- A toy car's power switch faces rearward into rain and spray. This part covers it, and a child presses the rocker through it.
- Datum: the flat panel round the switch, on the switch's centre; heights are outward.
- Switch frame on the panel: 15 x 10.5 mm, 1.8 high. Rocker: 10.4 x 6.8 mm, its raised end 4.8 high.
- A rigid bezel goes over it. Its window is 16.2 x 12.6 mm, from 3.6 to 5.4 high. Behind the window the room is 18.2 x 14 mm.
- Round that room the bezel has a clamping face, 21 x 16.8 mm outside, 0.8 above the panel.
- Children will pick at it.
- 50,000 a year.

It must seal against the panel and still let a finger tip the rocker. Silicone stays soft in the cold, and compression moulding suits such a small skin.

A flange of 20.6 x 16.4 mm lies under the bezel's clamping face. It is 1 mm thick and is squeezed to 0.8 mm, which makes the seal.

The crown fills the window at about 15.8 x 12.2 mm and stands 6.2 mm high, 0.8 proud of the bezel, so a finger finds it. Its top is 1 mm thick and starts 0.4 mm above the raised end of the rocker, so the skin doesn't hold the switch down.

Behind the window a shoulder of 17.4 x 13.2 mm is larger than the opening, by 0.6 mm at each end but only 0.3 mm on each long side. Soft silicone folds past that when a child pinches the crown, so the shoulder only helps. The flange has to keep the cap from being pulled out: the bezel clamps it over a width of 1.2 mm all round. A pull on moulded caps must still show that this is enough. Underneath, a recess of 15.4 x 10.9 mm clears the switch's frame.

CAD program (CadQuery, mm):

```python
"""Switch cap. The skin through which the rocker is pressed.

Drawn in the car's coordinates: the panel lies at y = 86.2, the switch's centre at x = 0, z = 120.5, and outward is +y.
"""

import math
import cadquery as cq

DRAFT = 1.0
TUB_END = 86
SWITCH_Z = 120.5
SWITCH_CAP = (16, 12.4)

SWITCH_FACE = TUB_END + 0.2


def switch_plan(width, height, r, inset=0):
    """A rounded rectangle that is moved inward by inset."""
    return (
        cq.Sketch()
        .rect(width - 2 * inset, height - 2 * inset)
        .vertices()
        .fillet(max(r - inset, 0.3))
        .reset()
    )


def switch_plane(y):
    """A workplane at y on the switch's axis, facing outward."""
    return cq.Workplane(cq.Plane(origin=(0, y, SWITCH_Z), xDir=(1, 0, 0), normal=(0, 1, 0)))


def slab(width, height, r, a, b, inset=0):
    """A prism from a to b that narrows toward b."""
    lean = (b - a) * math.tan(math.radians(DRAFT))
    base = switch_plan(width, height, r, inset)
    top = switch_plan(width, height, r, inset + lean).moved(cq.Location(cq.Vector(0, 0, b - a)))
    return switch_plane(a).placeSketch(base, top).loft(ruled=True)


BEZEL_FACE = SWITCH_FACE + 5.4

flange = (
    switch_plane(SWITCH_FACE)
    .placeSketch(switch_plan(SWITCH_CAP[0] + 4.6, SWITCH_CAP[1] + 4, 1.5))
    .extrude(1)
)
collar = (
    switch_plane(SWITCH_FACE)
    .placeSketch(switch_plan(SWITCH_CAP[0] + 1.4, SWITCH_CAP[1] + 0.8, 1.2))
    .extrude(3.2)
)
mouth = (
    switch_plane(SWITCH_FACE - 1)
    .placeSketch(switch_plan(15.4, 10.9, 0.4))
    .extrude(3.2)
)

cap = (
    flange
    .union(collar)
    .union(slab(*SWITCH_CAP, 1.2, SWITCH_FACE, BEZEL_FACE + 0.8))
    .cut(mouth)
    .cut(slab(*SWITCH_CAP, 1.2, SWITCH_FACE, BEZEL_FACE - 0.2, inset=0.95))
)

result = cap
```
